- Covers the water outlet on top of a pool robot. The owner takes it off by hand, wet, to clear the propeller below.
- Datum: propeller axis, with z = 0 on the flat seat, which is 141 mm across in a wall 3 mm thick.
- The outlet is 98.4 mm across, inside a recess 103.2 mm across and 1.2 mm deep.
- Two opposite curved slots run through the seat from radius 62.7 to 65.7. At one end, 17° round, each widens to radius 67.6 over about 17 mm. Halfway along each slot, a sprung pip reaches radius 63.35.
- The propeller's screw ends at z = -6.
- 16 m³/h flows out; an 8 mm finger must stay out.
- A cable funnel limits the radius to 73 mm.
- Sun and chlorinated water; 20,000 a year.

Finger safety sets the slots and flow sets their number. Twenty-two slots 5.4 mm wide, with 3 mm bars between them and a 4 mm bar down the middle, give about 4,000 mm². At 16 m³/h the water leaves at 0.00444/0.0040 = 1.1 m/s.

Two hooks drop through the wide ends of the seat's slots and turn 17° under the wall. Each is 16 mm wide with a 2 mm catch and a short ramp, and has 0.15 mm to spare under the 3 mm wall. Its inner face at radius 63 must push past the pip by 0.35 mm, which keeps it locked. A spigot 102.8 mm across centres the grille in the recess. Twelve dimples in the outer ring give wet fingers a hold.

ASA stands the sun. The part is injection moulded, with the slots drawn straight and two slides for the undercut hooks.

The part in FreeCAD (millimetres):

```python
"""Grille, about the propeller's axis. The seat, z = 0 in the brief, is at z = 268 here."""

import math
import FreeCAD as App
import Part
from FreeCAD import Vector

SIDES = (-1, 1)  # either side of the middle bar, along x
FINE_DRAFT = 0.6  # bores, bosses and running faces
WALL = 2.5
SHELL_WALL = 3
HOOD = [(152, 162, -191, 110, 3.8), (188, 159, -182, 96, 3.8), (206, 155, -174, 86, 3.8), (223, 148, -158, 76, 3.7), (239, 134, -139, 66, 3.5), (254, 112, -117, 54, 3.1), (263, 92, -98, 45, 2.7), (268, 78, -85, 39, 2.4)]
SEAT_Z = HOOD[-1][0]
GRILLE_R, GRILLE_TOP, FIELD_R, FIELD_Z = 68, 277, 50, 275.5
SLOTS, SLOT_PITCH, SLOT_WIDTH, SLOT_R, GRILLE_BAR = 11, 8.4, 5.4, 46.5, 4
DIMPLES, DIMPLE_CIRCLE_R, DIMPLE_D = 12, 57.5, 11
HOOK_R = 63
HOOK_T = 2.4
HOOK_CATCH = 2
HOOK_WIDTH = 16
HOOK_Z = 262
SPIGOT_R = 51.4
SPIGOT_Z = 267

AXIS = Vector(0, 0, 1)


def lean(length, angle=FINE_DRAFT):
    """How far a drafted face moves in over this length."""
    return length * math.tan(math.radians(angle))


def polyline(points):
    """Edges through these (r, z) points."""
    return Part.makePolygon([Vector(r, 0, z) for r, z in points]).Edges


def lathe(points):
    """Revolves a profile of (r, z) about the upright axis."""
    profile = Part.Face(Part.Wire(polyline(points + points[:1])))
    return profile.revolve(Vector(0, 0, 0), AXIS, 360)


def block(size, root, tip, at=(0, 0), draft=FINE_DRAFT):
    """A block of this size at the root, narrower toward the tip."""
    outlines = []
    for z, inset in ((root, 0), (tip, lean(abs(tip - root), draft))):
        x, y = size[0] / 2 - inset, size[1] / 2 - inset
        corners = [(-x, -y), (x, -y), (x, y), (-x, y), (-x, -y)]
        outlines.append(Part.makePolygon([Vector(at[0] + dx, at[1] + dy, z) for dx, dy in corners]))
    return Part.makeLoft(outlines, True, True)


def slot_outline(x, y, z, length, width):
    """A slot along x, of this overall length, centred on (x, y)."""
    r = width / 2
    a = length / 2 - r
    return Part.Wire([
        Part.LineSegment(Vector(x - a, y - r, z), Vector(x + a, y - r, z)).toShape(),
        Part.Arc(Vector(x + a, y - r, z), Vector(x + a + r, y, z), Vector(x + a, y + r, z)).toShape(),
        Part.LineSegment(Vector(x + a, y + r, z), Vector(x - a, y + r, z)).toShape(),
        Part.Arc(Vector(x - a, y + r, z), Vector(x - a - r, y, z), Vector(x - a, y - r, z)).toShape(),
    ])


def corner_round(corner, line_end, arc, radius):
    """Start, middle and end of the round between a line and the inside of an arc, from the line to the arc."""
    along = (line_end - corner).normalize()
    inward = arc.Center - corner
    inward = (inward - along * inward.dot(along)).normalize()
    start = corner + inward * radius - arc.Center
    b = start.dot(along)
    t = -b - math.sqrt(b**2 - start.dot(start) + (arc.Radius - radius) ** 2)
    centre = corner + inward * radius + along * t
    middle = centre + (corner - centre).normalize() * radius
    on_arc = arc.Center + (centre - arc.Center).normalize() * arc.Radius
    return corner + along * t, middle, on_arc


def grille_hook():
    outer, under, root = HOOK_R + HOOK_T, SEAT_Z - SHELL_WALL - 0.15, SEAT_Z + 4.5
    hook = lathe([(HOOK_R - lean(root - HOOK_Z), root), (HOOK_R, HOOK_Z + 0.5), (HOOK_R + 0.5, HOOK_Z), (outer + HOOK_CATCH - 0.5, HOOK_Z), (outer + HOOK_CATCH, HOOK_Z + 0.5), (outer + HOOK_CATCH, under), (outer, under), (outer, root - 1)])
    hook = hook.common(block((20, HOOK_WIDTH), root, HOOK_Z, (HOOK_R, 0)))
    corners = [(-HOOK_WIDTH / 2, under - 0.8), (2.5 - HOOK_WIDTH / 2, under), (-HOOK_WIDTH / 2, under), (-HOOK_WIDTH / 2, under - 0.8)]
    ramp = Part.Face(Part.makePolygon([Vector(HOOK_R, y, z) for y, z in corners])).extrude(Vector(10, 0, 0))
    return hook.cut(ramp.cut(Part.makeCylinder(outer, SEAT_Z))).removeSplitter()


# Section, with its two upper corners rounded
top = Vector(FIELD_R + 1, 0, GRILLE_TOP)
rim = Vector(GRILLE_R - 0.1, 0, SEAT_Z + 3)
crown_middle = Vector(GRILLE_R - 7.5, 0, GRILLE_TOP - 1.7)
crown = Part.Arc(rim, crown_middle, top).toShape().Curve
top_round = corner_round(top, Vector(FIELD_R - 0.5, 0, FIELD_Z), crown, 1.5)
rim_round = corner_round(rim, Vector(GRILLE_R, 0, SEAT_Z), crown, 1.5)

section = polyline([(top_round[0].x, top_round[0].z), (FIELD_R - 0.5, FIELD_Z), (0, FIELD_Z), (0, FIELD_Z - WALL), (FIELD_R + 1, FIELD_Z - WALL), (FIELD_R + 2.5, GRILLE_TOP - 3)])
section.append(Part.Arc(Vector(FIELD_R + 2.5, 0, GRILLE_TOP - 3), Vector(GRILLE_R - 8, 0, GRILLE_TOP - 4.6), Vector(GRILLE_R - 3, 0, SEAT_Z + 1.5)).toShape())
section += polyline([(GRILLE_R - 3, SEAT_Z + 1.5), (GRILLE_R - 2.6, SEAT_Z), (GRILLE_R, SEAT_Z), (rim_round[0].x, rim_round[0].z)])
section.append(Part.Arc(*rim_round).toShape())
section.append(Part.Arc(rim_round[2], crown_middle, top_round[2]).toShape())
section.append(Part.Arc(top_round[2], top_round[1], top_round[0]).toShape())
part = Part.Face(Part.Wire(section)).revolve(Vector(0, 0, 0), AXIS, 360)

dimples = []
for k in range(DIMPLES):
    ball = Part.makeSphere(0.9 * DIMPLE_D)
    ball.rotate(Vector(0, 0, 0), Vector(0, 1, 0), -90)
    ball.translate(Vector(DIMPLE_CIRCLE_R + 1.6, 0, GRILLE_TOP + 7.6))
    ball.rotate(Vector(0, 0, 0), AXIS, (k + 0.5) * 360 / DIMPLES)
    dimples.append(ball)
part = part.cut(dimples).removeSplitter()

slots = []
depth = WALL + 0.2
inset = lean(depth, 2)
for k in range(SLOTS):
    y = (k - (SLOTS - 1) / 2) * SLOT_PITCH
    reach = math.sqrt(SLOT_R**2 - y**2)
    length = reach - GRILLE_BAR / 2
    for side in SIDES:
        x = side * (reach + GRILLE_BAR / 2) / 2
        upper = slot_outline(x, y, FIELD_Z + 0.1, length, SLOT_WIDTH)
        lower = slot_outline(x, y, FIELD_Z + 0.1 - depth, length - 2 * inset, SLOT_WIDTH - 2 * inset)
        slots.append(Part.makeLoft([upper, lower], True, True))
part = part.cut(slots)

spigot = lathe([(SPIGOT_R - 1.8, FIELD_Z - 1), (SPIGOT_R - 1.7, SPIGOT_Z), (SPIGOT_R - 0.4, SPIGOT_Z), (SPIGOT_R, SPIGOT_Z + 0.4), (SPIGOT_R + 0.1, FIELD_Z - 1)])
part = part.fuse(spigot).removeSplitter()

hook = grille_hook()
part = part.fuse([hook.rotated(Vector(0, 0, 0), AXIS, turn) for turn in (0, 180)])

result = part.removeSplitter()
Part.show(result)
```
